An ABS air duct in a robot vacuum is open at the top, and this part closes it for good. Two channels lie side by side under it: suction to the fan and exhaust from it. They mustn't leak into each other or outside.

From the robot's centre (x rearward, y right, z up from the floor), the duct's rim is at z 67. There its walls lie from 0.16 to 1.6 mm inside these outlines. Suction channel: a circle of radius 19.5 round (-46, -51), running on between y -70.5 and -31.5 to a flange at x 70.38, which rises to z 71.5. Exhaust: (-41.5, -68.9), (-41.5, -98), (42, -98), (42, -120), (48, -126), (48, -170), (87, -170), (87, -126), (69.6, -112), (69.6, -68.9), cut off at radius 161.6, where the exhaust has no wall and is open toward the vents in the robot's side. Ribs above start at z 70.6.

Fine dust, some damp. 100,000 a year.

A permanent, tight joint suggests welding, so the cover is ABS like the duct and is moulded flat, with an edge gate.

One plate closes both channels. It is 1.6 mm thick and ends at z 68.6, 2 mm below the ribs. Its edge is flush with the duct's along the suction channel and lies 0.14 mm inside it along the exhaust.

The weld runs along the tops of the walls, including the wall between the channels. For that the plate must lie in the right place before it is welded. A rib about 1 mm wide therefore hangs 1.2 mm down inside the suction channel, 0.15 mm from its walls. It locates the plate sideways and toward the fan, while the flange stops it rearward. The rib stays open at the flange, where the air comes in. The exhaust needs no second rib; it would only fight the first.

The weld is ultrasonic and needs a ridge to melt; a flat plate on flat walls would melt in patches and leak. A pointed ridge 0.4 mm high and 0.5 mm wide therefore runs under the plate, along the middle of the walls' tops. Until it melts, the plate stands 0.4 mm higher, and the rib still reaches 0.8 mm into the channel.

At the flange the weld alone isn't tight. The plate ends at x 70.21 with no wall under it, so nothing is welded there, and the weld leaves a slit about 36 mm long and 0.17 mm wide open into the suction channel. After welding, a bead of neutral silicone 1.5 mm high is therefore laid in the corner between plate and flange, 40 mm long, so that it reaches over both side walls. Its top is at z 70.1, 0.5 mm below the ribs. At each end it is pressed 2 mm down past the plate's edge, since the slit is open sideways there, above the wall. It cures for a day before the fan may run.

The model, in build123d:

```python
"""Duct cover."""

import math
from build123d import *

DRAFT = 0.6  # least draft of the mouldings
BODY_R = 165
SHOULDER_R = 164.3
SKIRT = 21.5
SHOULDER = 74.5
WALL = 2.5
SIDE_DRAFT = math.degrees(math.atan((BODY_R - SHOULDER_R) / (SHOULDER - SKIRT)))
FAN_X = -46
FAN_Y = -51
DUCT_RIM = 67
DUCT_WALL = 1.6
DUCT_R = 19.5
DUCT_GASKET_T = 3
RIDGE_H, RIDGE_W = 0.4, 0.5  # the pointed ridge that melts in the weld
VENT_BOX = (48, 87, -170, -126)  # the exhaust's last room, which the vented wall closes
EXHAUST = [(-41.5, FAN_Y - DUCT_R + DUCT_WALL), (-41.5, -98), (42, -98), (42, -120), (VENT_BOX[0], VENT_BOX[3]), (VENT_BOX[0], VENT_BOX[2]), (VENT_BOX[1], VENT_BOX[2]), (VENT_BOX[1], VENT_BOX[3]),
           (69.6, -112), (69.6, FAN_Y - DUCT_R + DUCT_WALL)]
BIN_X = 74.5
BIN_SPLIT = 52.8
BIN_TAPER = (BIN_SPLIT - SKIRT) * math.tan(math.radians(SIDE_DRAFT))
DUCT_END = BIN_X + BIN_TAPER - 0.7 * DUCT_GASKET_T  # rear face of the duct's flange, at the height BIN_SPLIT


def polygon(*points, r=0):
    with BuildSketch() as s:
        Polygon(*points, align=None)
        if r:
            fillet(s.vertices(), r)
    return s.sketch


def rect(x0, x1, y0, y1, r=0):
    return polygon((x0, y0), (x1, y0), (x1, y1), (x0, y1), r=r)


def disc(x, y, d):
    with BuildSketch() as s:
        with Locations((x, y)):
            Circle(d / 2)
    return s.sketch


def prisms(sketches, start, end, draft=DRAFT, plane=Plane.XY):
    """The sketches extruded from start to end; they narrow that way by the draft."""
    base, way, solids = plane.offset(start), plane.z_dir * (end - start), []
    for sketch in sketches if isinstance(sketches, list) else [sketches]:
        for face in sketch.faces():
            solid = Solid.extrude(base * face, way)
            walls = [f for f in solid.faces() if abs(f.normal_at().dot(plane.z_dir)) < 0.01]
            solids.append(solid.draft(walls, Plane(base.origin, z_dir=way), draft) if draft else solid)
    return solids


def pad(*how, **more):
    add(prisms(*how, **more))


def wall_r(z, inset=0):
    """Radius of the body's drafted side at a height."""
    return BODY_R - inset - (z - SKIRT) * math.tan(math.radians(SIDE_DRAFT))


def duct_outline(inset, end):
    return disc(FAN_X, FAN_Y, 2 * (DUCT_R - inset)) + rect(FAN_X, end, FAN_Y - DUCT_R + inset, FAN_Y + DUCT_R - inset)


def exhaust_outline(inset):
    with BuildSketch() as s:
        add(polygon(*EXHAUST))
        if inset:
            offset(amount=-inset, kind=Kind.INTERSECTION)
    return s.sketch


def weld_ridge():
    """A pointed ridge along the middle of the walls' tops. None lies at the flange, which is sealed with silicone, or toward the vents, where the exhaust is open."""
    middle, seat = DUCT_R - DUCT_WALL / 2, lambda at, way: Plane((at.X, at.Y, DUCT_RIM), (0, 0, -1), way)
    tip = polygon((0, -RIDGE_W / 2), (RIDGE_H, 0), (0, RIDGE_W / 2))
    exhaust = (exhaust_outline(DUCT_WALL / 2) & disc(0, 0, 2 * wall_r(DUCT_RIM, WALL + 0.8))).edges().filter_by(GeomType.LINE)
    straights = [(edge @ 0, edge @ 1) for edge in exhaust.sort_by(Axis.Y)[:-1]]  # without the wall between the channels, which comes next
    straights += [(Vector(FAN_X, FAN_Y + side * middle), Vector(DUCT_END - 2.6, FAN_Y + side * middle)) for side in (-1, 1)]
    bend = Solid.revolve(seat(Vector(FAN_X, FAN_Y + middle), (-1, 0, 0)) * tip.face(), 180, Axis((FAN_X, FAN_Y, 0), (0, 0, 1)))
    return [bend, *(s for a, b in straights for s in prisms(tip, 0, (b - a).length, 0, seat(a, b - a)))]


with BuildPart() as p:
    pad((duct_outline(0.15, DUCT_END - 2.6) + exhaust_outline(0.3)) & disc(0, 0, 2 * wall_r(DUCT_RIM, WALL + 0.3)), DUCT_RIM, DUCT_RIM + DUCT_WALL, 0)
    pad(duct_outline(DUCT_WALL + 0.15, DUCT_END - 4) - duct_outline(DUCT_WALL + 1.2, DUCT_END), DUCT_RIM, DUCT_RIM - 1.2, 0)
    add(weld_ridge())

result = p.part
```
